- Holds a gear down on the top end of a hex shaft.
- The gear has a round recess for it, 16.6 mm in diameter and 1.5 mm deep. A 0.5 mm bevel at 45 degrees fills the corner between its wall and its floor, so the floor is flat out to 15.6 mm. In the recess's floor is the shaft's hole, 11.3 mm across at its chamfer. The shaft ends 0.2 mm below that floor.
- Fastener: #10-32 countersunk screw, 82 degrees, head 10.4 mm, into the shaft. Up to 3 kN of clamp.
- It passes under the ends of two motor shafts, which lie 5.6 mm above the recess's floor. Nothing may touch them.
- A part that travels with the shaft, but doesn't spin with it, leaves a round space of 18 mm above the recess.
- 400 a year.

The motor shafts overhead set the problem: screw and washer together have to stay low. So the head sinks completely into the washer and its top is flush.

An 82 degree cone from 10.4 mm down to the 5.1 mm hole is 3.05 mm deep. The washer is 3.5 mm thick, which leaves 0.45 mm of straight hole below the cone instead of a knife edge. Its top then passes 2.1 mm under the motor shafts.

The 16 mm outside drops into the 16.6 mm recess. The screw's cone centres it, and its 0.3 mm chamfer then clears the bevel in the recess's corner by 0.1 mm sideways. Between its chamfer and the hole's it bears on π/4 × (15.4² − 11.3²) = 86 mm², so 3 kN presses with 35 MPa, easy for 6061. Because the shaft ends short of the recess's floor, the screw clamps the gear and not the shaft's end. It is turned and countersunk from bar, then anodised black.

The part in CadQuery (millimetres):

```python
"""End washer."""

import cadquery as cq

NO10_CLEAR = 5.1  # #10-32
FLAT_10_D = 10.4
SINK_ANGLE = 82
EDGE = 0.3
WASHER_D = 16
WASHER_T = 3.5

result = (
    cq.Workplane("XY")
    .circle(WASHER_D / 2)
    .extrude(WASHER_T)
    .faces("|Z")
    .edges()
    .chamfer(EDGE)
    .faces(">Z")
    .workplane(origin=(0, 0, WASHER_T))
    .cskHole(NO10_CLEAR, FLAT_10_D, SINK_ANGLE)
)
```
